- Keeps a coffee machine's front door shut when the key is turned, and frees it after a 90° turn.
- Datum: the axis of a cam lock in the left side wall, 24 mm behind the cabinet's front edge. The lock drives by a 6 mm square with an M4 screw, and its cylinder holds the turned position.
- The door has a 1 mm steel back plate, 28 to 29 mm in front of the axis when shut. Its slot is 13 mm wide and runs from 5.5 mm above the axis to 32 mm below. Sideways it reaches from 5.5 mm outside the lock's shoulder, where the latch seats, to 7.5 mm inside it.
- The latch points forward when locked and down when open.
- Load: the plate pulls forward with up to 100 N.
- Indoors, sometimes damp. Yearly need: 4,000.

The latch must reach through the slot and hook behind the slot's upper edge. A flat hook does that without bends, so I laser-cut it from 2 mm galvanised steel and tumble it. The cut edges stay bare, which I accept inside the door.

The arm is 10 mm high, 0.5 mm under the slot's edge. At its end a finger rises to 11 mm above the axis and so covers 5.5 mm of plate, with 0.3 mm of play. The finger's face leans away by 0.7 mm toward its tip. The plate therefore bears near the arm, and the finger turns down without catching.

At 100 N, acting 5.5 mm above the axis, the arm sees about 22 MPa. The same pull tries to turn the latch open with 0.55 N m, which the lock must hold. The hub is 16 mm square round a 6.2 mm square hole.

The model, in FreeCAD:

```python
"""Door latch."""

import FreeCAD as App
import Part
from FreeCAD import Vector


def outline(*corners):
    """A polygon; a corner's third figure rounds it."""
    points = [Vector(u, v, 0) for u, v, r in corners]
    wire = Part.makePolygon(points + points[:1])
    plate = Part.Face(wire).extrude(Vector(0, 0, 2))
    for u, v, r in corners:
        middle = Vector(u, v, 1)
        edge = min(plate.Edges, key=lambda e: e.CenterOfMass.distanceToPoint(middle))
        plate = plate.makeFillet(r, [edge])
    return plate


def latch(*arm):
    square = Part.makeBox(6.2, 6.2, 2, Vector(-3.1, -3.1, 0))  # the cam lock's 6 mm square
    return outline(*arm).cut(square)


result = latch((8, -8, 6), (8, 8, 6), (-8, 8, 3), (-12, 5, 3), (-29.3, 5, 0.5), (-30, 11, 1.5), (-36, 11, 2), (-36, -5, 4), (-12, -5, 3), (-8, -8, 3))
Part.show(result)
```
